Where a sheet-steel sleeve slides over a busbar joint, its end edge must be sealed to IP55 against a flat collar face 123 x 157 mm, from which a spigot 116.2 x 147.2 mm enters the sleeve. The sleeve is 1.2 mm thick and measures 117 x 148 mm inside, with overlaps across its top and bottom that stand out to 76.4 mm from the centre; it comes to rest 2 mm from the collar, pushed home by hand. Indoor use, no later adjustment, 40,000 a year.

The sleeve's edge is thin and steps outward at its overlaps, so the seal has to be soft enough to take up a step. I use closed-cell EPDM foam with an adhesive back, cut flat on a steel-rule die and stuck to the collar.

The thickness follows from the 2 mm that remains when the sleeve stops. Foam 3 mm thick is squeezed by 1 mm, a third, while 2 mm foam would only be touched.

The ring fills the collar's face round the spigot. At the sides it is 3.4 mm wide, and the 1.2 mm edge lands on it with 1.8 mm of foam outside. At the top and bottom it is 4.9 mm wide, because the overlaps reach 76.4 mm. The foam runs on to 78.5 mm, so 2.1 mm still lies beyond them. The corners are rounded, 6 mm outside and 3 mm inside.

The model, in CadQuery:

```python
"""Joint seal. Foam on the collar's face; the sleeve's end edge sinks a third into it, overlaps and all."""

import cadquery as cq

HEIGHT = 146
DEPTH = 113
LIP_R = 3
PLAY = 0.2
COVER_T = 1.2
BLOCK_Y, BLOCK_Z = DEPTH / 2 + 2 + COVER_T, HEIGHT / 2 + 1 + COVER_T
COLLAR = (123, 157)
COLLAR_R = 6
SPIGOT = [2 * (s - COVER_T - 2 * PLAY) for s in (BLOCK_Y, BLOCK_Z)]
SEAL_T = 3

opening = cq.Workplane("XY").rect(*SPIGOT).extrude(SEAL_T).edges("|Z").fillet(LIP_R)

seal = (
    cq.Workplane("XY")
    .rect(*COLLAR)
    .extrude(SEAL_T)
    .edges("|Z")
    .fillet(COLLAR_R)
    .cut(opening)
)

result = seal
```
